- Closes the back of a robot's elbow and carries two wrist motors.
- Datum: the middle of the elbow's rear face, 180 × 108 mm, on the axis of a drive shaft. The face has M5 threads at (±64, ±45.5) and 5 mm pins at (0, ±45.5).
- Motors at x = ±44.25: 80 mm square, 70 mm pilot 3 mm high, four M5 screws on 90 mm. Peak torque 7.2 N m.
- The motor at +44.25 carries a 46.5 mm pinion, the other a 31 mm coupling. Both must pass through this part from behind.
- The middle shaft ends in a 22 × 6 mm ball bearing; its end screw stands 5 mm beyond.
- A gear case mounts inside: four M4 screws at x = −30 and 56, y = ±28, and 4 mm pins at (22, ±28). Its grease must be filled from outside.
- 120 a year.

This plate sets the distance between a pinion and its wheel, so it has to be stiff and exact more than strong. At peak torque the teeth push with only 7.2 / 0.02175 = 331 N. Milling from 6061 plate gives accurate seats on both faces without tooling.

The outline follows the elbow's rear face, with 30 mm corners. The thickness is 15 mm: the bearing seat and the room for its end screw go 11.5 mm deep and leave a closed 3.5 mm wall, so no seal is needed there. At the sides of that room, next to the motors' recesses, the wall thins to 44.25 − 35 − 8 = 1.25 mm, but stays closed.

Each motor centres in a 70 mm recess, 3.5 mm deep. Beyond it, a 50 mm bore passes the pinion with 1.75 mm all round, and a 33 mm bore passes the coupling. A motor can so be changed without taking the gear case off.

Two M5 ports run in from opposite edges to the pinion's bore, one to fill grease and one to vent. Two pins locate the plate on the elbow.

The model, in OpenSCAD:

```openscad
// Motor plate.

$fn = 192;
eps = 0.01;

PITCH = [[4, 0.7], [5, 0.8]];
CLEARANCE = [[4, 4.5], [5, 5.5]];
LEAD_IN = 0.5;

WRIST_SERVO_PILOT = [70, 3];
WRIST_SERVO_BOLTS = [5, 90, 4, 45];  // size, circle, count, start
J4_PINION = [1.5, 19];  // module, teeth
J4_WHEEL = [1.5, 40];
BEARING_6900 = [10, 22, 6];
WRIST_MOTOR_SIDE = (J4_PINION[0] * J4_PINION[1] + J4_WHEEL[0] * J4_WHEEL[1]) / 2;
MOTOR_PLATE = [180, 108, 15, 30];  // the motor plate's own z points to the motors
MOTOR_PLATE_SCREWS = [for (x = [-64, 64], y = [-45.5, 45.5]) [x, y]];
MOTOR_PLATE_DOWELS = [[0, 45.5], [0, -45.5]];
MOTOR_PLATE_DOWEL = [5, 16];
GEAR_ROOM = 50;
J4_HEAD_ROOM = 33;
GEAR_CASE_SCREWS = [for (x = [-30, 56], y = [-28, 28]) [x, y]];
GEAR_CASE_DOWELS = [[22, -28], [22, 28]];
GEAR_CASE_DOWEL = [4, 12];
TAIL_ROOM = [16, 11.5];

// All cutters start at z = 0 and go down.

module drilled(d, depth) {
    translate([0, 0, -depth]) cylinder(d = d, h = depth + eps);
}

// Tapped hole, with its core drilled deeper than its thread.
module tapped(size, depth, extra) {
    drilled(size, depth);
    drilled(size - lookup(size, PITCH), depth + extra);
}

// Two steps of (diameter, depth), each with a lead-in chamfer.
module seat(outer, inner) {
    rotate_extrude()
        polygon([
            [0, eps],
            [outer[0] / 2 + LEAD_IN, eps],
            [outer[0] / 2 + LEAD_IN, 0],
            [outer[0] / 2, -LEAD_IN],
            [outer[0] / 2, -outer[1]],
            [inner[0] / 2 + LEAD_IN, -outer[1]],
            [inner[0] / 2, -outer[1] - LEAD_IN],
            [inner[0] / 2, -inner[1]],
            [0, -inner[1]]
        ]);
}

module slab(x, y, z, corner) {
    linear_extrude(z)
        offset(r = corner)
            square([x - 2 * corner, y - 2 * corner], center = true);
}

module plate_pilots() {
    for (p = [[-1, J4_HEAD_ROOM], [1, GEAR_ROOM]])
        translate([p[0] * WRIST_MOTOR_SIDE, 0, MOTOR_PLATE[2]])
            seat([WRIST_SERVO_PILOT[0], WRIST_SERVO_PILOT[1] + 0.5], [p[1], MOTOR_PLATE[2] + eps]);
}

module plate_bearing() {
    mirror([0, 0, 1])
        seat([BEARING_6900[1] - 0.01, BEARING_6900[2]], TAIL_ROOM);
}

module plate_holes() {
    translate([0, 0, MOTOR_PLATE[2]]) {
        for (p = MOTOR_PLATE_SCREWS)
            translate(p) drilled(lookup(5, CLEARANCE), MOTOR_PLATE[2] + eps);
        for (p = MOTOR_PLATE_DOWELS)
            translate(p) drilled(MOTOR_PLATE_DOWEL[0], MOTOR_PLATE[2] + eps);
        for (side = [-1, 1], k = [0 : WRIST_SERVO_BOLTS[2] - 1])
            translate([side * WRIST_MOTOR_SIDE, 0, 0])
                rotate(WRIST_SERVO_BOLTS[3] + 360 * k / WRIST_SERVO_BOLTS[2])
                    translate([WRIST_SERVO_BOLTS[1] / 2, 0, 0])
                        drilled(WRIST_SERVO_BOLTS[0], MOTOR_PLATE[2] + eps);
    }
}

module plate_taps() {
    mirror([0, 0, 1]) {
        // Blind tapped holes, drilled two and a half pitches deeper than their thread.
        for (p = GEAR_CASE_SCREWS)
            translate(p) tapped(4, 8, 2.5 * lookup(4, PITCH));
        for (p = GEAR_CASE_DOWELS)
            translate(p) drilled(GEAR_CASE_DOWEL[0], GEAR_CASE_DOWEL[1] / 2 + 0.5 + 1);
    }
}

// filler and vent
module gear_plugs() {
    for (side = [-1, 1])
        translate([WRIST_MOTOR_SIDE, side * MOTOR_PLATE[1] / 2, 5.5])
            rotate([-90 * side, 0, 0])
                tapped(5, 7, (MOTOR_PLATE[1] - GEAR_ROOM) / 2 - 6);
}

difference() {
    slab(MOTOR_PLATE[0], MOTOR_PLATE[1], MOTOR_PLATE[2], MOTOR_PLATE[3]);
    plate_pilots();
    plate_bearing();
    plate_holes();
    plate_taps();
    gear_plugs();
}
```
